- Fixed base on which users exchange sample holders, without tools, in a fluorescence instrument's well. Every holder must return to the same place.
- Datum: the sample cell's axis at the well's floor; x right, y rearward.
- Holders: a 6 mm base plate, from -46 to 26 mm in x and y. Its underside must lie 58 mm below a beam that is 70 mm above the floor.
- Holder's locating holes: a round one of 5.03 mm at (18, 18) and a slot 4.3 mm wide at (-33, -33). A holder must not go in turned round.
- Thumbscrews: M5 x 12 at (-33, 12) and (12, -33), tightened to about 0.2 N m.
- Below: a 2 mm steel floor, then a bench with M4 threads at (-36, -12) and (16, -12).
- The well's right wall is at x 37.
- A 100 ml spill stands 2.6 mm deep and must not leak through the floor.
- 600 a year.

Holders need a repeatable seat, and the floor below must stay tight. A 12 mm aluminium plate sets their height, as 70 - 58 = 12. It is laser-cut to the holders' 72 mm square outline and black anodised. All holes are drilled in one jig, because their spacing decides whether holders interchange.

- **Dowels:** pins of 4 and 5 mm are pressed into holes 0.01 mm under size, 72 mm apart on the diagonal. These two holes are drilled small and reamed to size after anodising, because a drill alone cuts some hundredths too wide and the pins would sit loose. The 5 mm pin can't enter the holder's 4.3 mm slot, so a turned holder won't sit down.
- **Thumbscrew threads:** M5, blind, 7.5 mm deep. The screws use 6 mm. Solid metal 4.5 mm thick remains below, so drips in a thread can't reach the floor.
- **Clamping:** 0.2 N m / (0.2 x 5 mm) is about 200 N a screw, which 6 mm of aluminium thread carries easily.
- **Fixing:** two countersunk M4 screws pass through to the bench. Their heads lie flush, so the holder rests flat. The plate is bedded in silicone, which keeps a spill on the floor out of the holes beneath it. Drips on top could still run past the screw heads and down through the floor, so each screw hole is filled with silicone as its screw goes in, and the surplus is wiped off.

The model, in CadQuery:

```python
"""Holder seat. Bedded in silicone on the well's floor; its blind threads stand above any spill."""

import cadquery as cq

SEAT_T = 12
SEAT_SCREWS = [(-36, -12), (16, -12)]
THUMBSCREWS = [(-33, 12), (12, -33)]
DOWELS = {4: (-33, -33), 5: (18, 18)}


def holder_plan():
    return cq.Sketch().push([(-10, -10)]).rect(72, 72).reset().vertices().fillet(5).reset()


seat = cq.Workplane("XY").placeSketch(holder_plan()).extrude(SEAT_T)
seat = seat.faces(">Z").workplane(origin=(0, 0, 0)).pushPoints(THUMBSCREWS).hole(5, 7.5)
for d, place in DOWELS.items():
    seat = seat.faces(">Z").workplane(origin=(0, 0, 0)).pushPoints([place]).hole(d - 0.01)
seat = seat.faces(">Z").workplane(origin=(0, 0, 0)).pushPoints(SEAT_SCREWS).cskHole(4.5, 9, 90)

result = seat
```
